A gripper's finger hangs under the end of its crank on this pin, which is held from one side only.

1. Crank: above the finger, with a 3.1 mm hole. An M3 x 14 screw with thread lock comes down through its 3 mm thickness.
2. Finger: 6 mm thick, with a reamed 5 mm hole. It must turn freely and may not drop off.
3. Load: up to 95 N sideways, at the middle of the finger's thickness.
4. The locked screw is stiff to drive, so the pin must be held from below meanwhile. Other links sweep past underneath, no nearer than 7 mm from the pin's axis.
5. Two per gripper, 400 a year.

A pin held at one end is bent by its load, here 95 N × 3.4 mm = 320 N mm at the crank. A journal of 4.94 mm, tapped M3 right through, has a section modulus of about 10 mm³, so the stress is some 32 MPa. 303 stainless bears that easily and turns well. The screw needs about 390 N of clamp to keep the joint from gaping at one edge, and about 630 N to stop it slipping at a friction of 0.15. An M3 gives about 1,000.

The journal is 6.4 mm long, so the finger keeps 0.4 mm of play when the pin is tight against the crank.

I turn it from 6 mm hexagon bar and leave 2 mm of the bar as a head. It keeps the finger on and gives a spanner its grip while the locked screw goes in. Across the corners it measures 6.9 mm, well inside the room below. Thread through the full length lets the screw's end run down without bottoming.

The model, in CadQuery:

```python
"""Crank pin. Tapped M3 through; a finger turns on it, between its head and the crank. A spanner holds the head while the locked screw goes in."""

import math

import cadquery as cq

SHEET = 3
COLLAR = 1.6
END_PLAY = 0.4
BUSH_D = 4.94
BUSH_EDGE = 0.3
FINGER_BUSH_H = SHEET + 2 * COLLAR + END_PLAY / 2
PIN_AF, PIN_HEAD = 6, (7, 2)  # the crank pin's hexagon under the finger, and the round that its corners lie in


def turned(*profile):
    """A solid of revolution about Z, from (radius, height) points."""
    return cq.Workplane("XZ").polyline(profile).close().revolve(360, (0, 0, 0), (0, 1, 0))


head, low = PIN_HEAD
hexagon = (
    cq.Workplane("XY")
    .workplane(offset=-low)
    .polygon(6, PIN_AF / math.cos(math.pi / 6))
    .extrude(low + FINGER_BUSH_H)
)

result = turned(
    (3 / 2, -low), (head / 2 - BUSH_EDGE, -low), (head / 2, BUSH_EDGE - low), (head / 2, 0), (BUSH_D / 2, 0),
    (BUSH_D / 2, FINGER_BUSH_H - BUSH_EDGE), (BUSH_D / 2 - BUSH_EDGE, FINGER_BUSH_H), (3 / 2, FINGER_BUSH_H),
).intersect(hexagon)
```
